We need a carrier for all the electronics in a small mobile robot, 100 a year, indoors and dry.

Datum is the middle of its underside, x sideways and y fore and aft. It lies on two 20 mm tubes along y at x = ±90, each drilled for M4 at y = ±45. Four posts stand at the tubes' ends, with 157 mm free between front and rear ones; the carrier slides in sideways between them. Sideways there is room to x = ±199: the robot's shell is lowered over the fitted carrier, and the opening in the shell's floor is no wider than that at the carrier's rear corners.

Boards, each with M3 holes 5 mm in from its corners, on 10 mm press-in standoffs:

- 100 x 120 mm at (-138, 0) and (136, 0)
- 72 x 62 mm at (-46, 33) and (-46, -33)
- 84 x 86 mm at (36, 24)
- 60 x 40 mm at (36, -43)

Twenty-one leads are tied at the front and rear edges. Each needs an upright face there for a 10 mm square adhesive tie pad. The boards weigh under 1 kg together.

Light boards on two tubes need little strength, but the ends overhang the tubes by about 100 mm and shouldn't tremble. A shallow channel in 2 mm 5052-H32 aluminium is stiff enough, and takes one laser cut and two bends.

It is 390 mm long, which leaves 7 to 9 mm outside the end boards and 4 mm at each end for the shell to pass, and 150 mm wide, which leaves 3.5 mm to the posts on each side as it slides in.

The long edges are bent up to 15 mm. With a 2 mm inside radius, 11 mm of each lip stays flat, just enough for the 10 mm tie pads. The same lips stiffen the overhanging ends.

Twenty-four 4.2 mm holes take the press-in standoffs. Four 4.5 mm holes take M4 screws through the tubes. All four lie under the edge of a board, where the 10 mm standoffs leave room for a low screw head.

The part in CadQuery (millimetres):

```python
"""Deck."""

import cadquery as cq

POST_X = 90
DECK_T = 2
DECK_L = 390
DECK_W = 150
DECK_LIP = 15
DECK_PITCH = 90
BOARD_EDGE = 5
BOARDS = {"Power board": ([(-138, 0)], (100, 120)), "Wheel driver": ([(-46, 33), (-46, -33)], (72, 62)), "Motion board": ([(36, 24)], (84, 86)),
          "Amplifier": ([(36, -43)], (60, 40)), "Computer": ([(136, 0)], (100, 120))}
CLEAR = {2: 2.4, 2.5: 2.9, 3: 3.4, 4: 4.5, 5: 5.5, 6: 6.6}  # ISO 273 clearance holes
CLINCH_HOLE = {3: 4.2, 4: 5.4, 5: 6.4, 6: 8.7}


def square(x, y=None):
    return [(i * x / 2, j * (y or x) / 2) for i in (-1, 1) for j in (-1, 1)]


def shifted(points, x, y):
    return [(x + u, y + v) for u, v in points]


def channel(length, width, height, t):
    """A U along x that stands on z = 0, by its outside sizes, bent at an inside radius of t."""
    inside = (
        cq.Workplane("XY", origin=(0, 0, t))
        .box(length, width - 2 * t, height, centered=(True, True, False))
        .edges("|X and <Z")
        .fillet(t)
    )
    return (
        cq.Workplane("XY")
        .box(length, width, height, centered=(True, True, False))
        .edges("|X and <Z")
        .fillet(2 * t)
        .cut(inside)
    )


def board_holes(name):
    return square(*(v - 2 * BOARD_EDGE for v in BOARDS[name][1]))


BOARD_POSTS = [p for name, (places, _) in BOARDS.items() for place in places for p in shifted(board_holes(name), *place)]

post_holes = cq.Workplane("XY").pushPoints(square(2 * POST_X, DECK_PITCH)).circle(CLEAR[4] / 2).extrude(DECK_T)
clinch_holes = cq.Workplane("XY").pushPoints(BOARD_POSTS).circle(CLINCH_HOLE[3] / 2).extrude(DECK_T)

deck = channel(DECK_L, DECK_W, DECK_LIP, DECK_T).cut(post_holes).cut(clinch_holes)

result = deck
```
